- Closes the bottom of a machine's electrical cabinet. It carries no equipment, only a cable clip and an air outlet.
- Datum: the middle of the opening, at the level where this piece lies.
- Four rails form an opening of 870 x 790 mm. Each takes an M5 screw at its middle, 15 mm up.
- Steel foot plates in the corners support it at datum level. On them stand castor nuts, 21 mm across and 6 mm high, at (±420, ±380).
- It is lowered from above, past corner ties on the upper rails. With screw heads these stand 6 mm in from the opening's edge, beyond x = ±353 and y = ±313; their bends fill the corners.
- Air outlet: M16 union at (-383, 40). Cable clip: M4 at (-261, 290).
- Indoors, dry. 100 a year.

The floor must fill the opening, yet pass corner ties that make the way in smaller. So its edge has two depths.

Along the middle of each side a flange, 25 mm high, reaches the rail. The flanges are 702 and 622 mm long and stop 2 mm short of the ties. Beyond them the sheet is flat and set back 7 mm, which clears the screw heads. The corners are notched by 32.5 mm, which clears the ties' bends and the castor nuts. The rest of each corner lies on its foot plate.

Each flange has one 5.5 mm hole at its middle, 15 mm up. Four screws are enough, because the corners are supported.

Over its flanges the floor measures 869 x 789 mm, 1 mm less than the opening each way. Without this play, a fold that comes out slightly wide would jam it between the rails. The gap is 0.5 mm on each side, and the screws draw the flanges to the rails.

It carries next to nothing, so 1.5 mm galvanised sheet will do, laser-cut and folded, and it needs no paint. A 16.5 mm hole takes the air union and a 4.5 mm hole the clip.

CAD program (FreeCAD, mm):

```python
"""Floor."""

import math
import FreeCAD as App
import Part
from FreeCAD import Vector

WIDTH, DEPTH = 930, 850
PROFILE = 30  # 30 series, slot 8
CORNER_R = 40
POST_X, POST_Y = WIDTH / 2 - CORNER_R, DEPTH / 2 - CORNER_R
LONG_RAIL = 2 * (POST_X - PROFILE)
SIDE_RAIL = 2 * (POST_Y - PROFILE)
TIE_REACH = 72
SHEET = 1.2
PANEL_DEEP = 25
FLOOR_T, FLOOR_INSET = 1.5, 7  # its corners pass the ties, and lie on the foot plates
FLOOR_PLAY = 1  # over its flanges the folded floor is this much smaller than its opening, each way
AIR_AT = (20, -68)
AIR_POCKET = (200, 190, 70)
UNION_D = 16
EJECTOR_AT = (20, -65)
AIR_UNIT_T = 18
MAINS_LANE = 9
FLOOR_CLIP_Y = 290
STUD_FLANGE, WASHER_T = 1, 0.8
STUD_LUG = STUD_FLANGE + WASHER_T
DIN_UNITS = {"Breaker": (36, 70, (-270,)), "Contactor": (45, 80, (-210, -150)), "Safety relay": (22.5, 100, (-100,)), "Terminal row": (80, 45, (-40,))}  # width, depth, places
METRIC = {3: (0.5, 2.5, 3.4, 6.5, 5.5, 5.7, 2.5), 4: (0.7, 3.3, 4.5, 8.5, 7, 7.6, 3), 5: (0.8, 4.2, 5.5, 10, 8.5, 9.5, 4),
          6: (1, 5, 6.6, 11, 10, 10.5, 5), 8: (1.25, 6.8, 9, 15, 13, 14, 6)}
PZ = Vector(0, 0, 1)
BOTH = (-1, 1)


def plate(width, depth, thick):
    return Part.makeBox(width, depth, thick, Vector(-width / 2, -depth / 2, 0))


def clearance(point, way, size, depth):
    """A clearance hole from a point on a face whose outward normal is way."""
    return Part.makeCylinder(METRIC[size][2] / 2, depth, point, -way)


def fold(edge, out, up, span, leg, thick):
    """A square bend and its leg, from the middle of a sheet's edge on the bend's outer side."""
    outer = 2 * thick
    along = out.cross(up)
    start = edge - along * (span / 2)

    def on_arc(r, a):
        return start + out * (r * math.sin(math.radians(a))) + up * (outer - r * math.cos(math.radians(a)))

    def arc(r):
        return Part.Arc(on_arc(r, 0), on_arc(r, 45), on_arc(r, 90)).toShape()

    inner = outer - thick
    leg_line = Part.makePolygon([on_arc(outer, 90), on_arc(outer, 90) + up * leg, on_arc(inner, 90) + up * leg, on_arc(inner, 90)])
    end_line = Part.makeLine(on_arc(inner, 0), on_arc(outer, 0))
    section = Part.Wire([arc(outer)] + leg_line.Edges + [arc(inner), end_line])
    return Part.Face(section).extrude(along * span)


EXHAUST_AT = (AIR_POCKET[2] + SHEET + STUD_LUG + AIR_UNIT_T / 2 - WIDTH / 2, AIR_AT[0] + EJECTOR_AT[0])
FLOOR_CLIP_AT = (DIN_UNITS["Breaker"][2][0] + MAINS_LANE, FLOOR_CLIP_Y)

x, y = ((size - FLOOR_PLAY) / 2 - PROFILE for size in (WIDTH, DEPTH))
long, short = (2 * (post - TIE_REACH - 2) for post in (POST_X, POST_Y))

sheets, holes = [], []
for inset, across, along in ((FLOOR_INSET, SIDE_RAIL, LONG_RAIL), (2 * FLOOR_T, short, long)):
    sheets.append(plate(2 * (x - inset), across, FLOOR_T))
    sheets.append(plate(along, 2 * (y - inset), FLOOR_T))
for side in BOTH:
    for out, reach, span in ((Vector(side, 0, 0), x, short), (Vector(0, side, 0), y, long)):
        sheets.append(fold(out * (reach - 2 * FLOOR_T), out, PZ, span, PANEL_DEEP - 2 * FLOOR_T, FLOOR_T))
        holes.append(clearance(out * reach + PZ * (PROFILE / 2), out, 5, FLOOR_T))
holes.append(Part.makeCylinder((UNION_D + 0.5) / 2, FLOOR_T, Vector(*EXHAUST_AT, 0)))
holes.append(clearance(Vector(*FLOOR_CLIP_AT, FLOOR_T), PZ, 4, FLOOR_T))

floor = sheets[0].multiFuse(sheets[1:]).removeSplitter()
result = floor.cut(holes).removeSplitter()
Part.show(result)
```
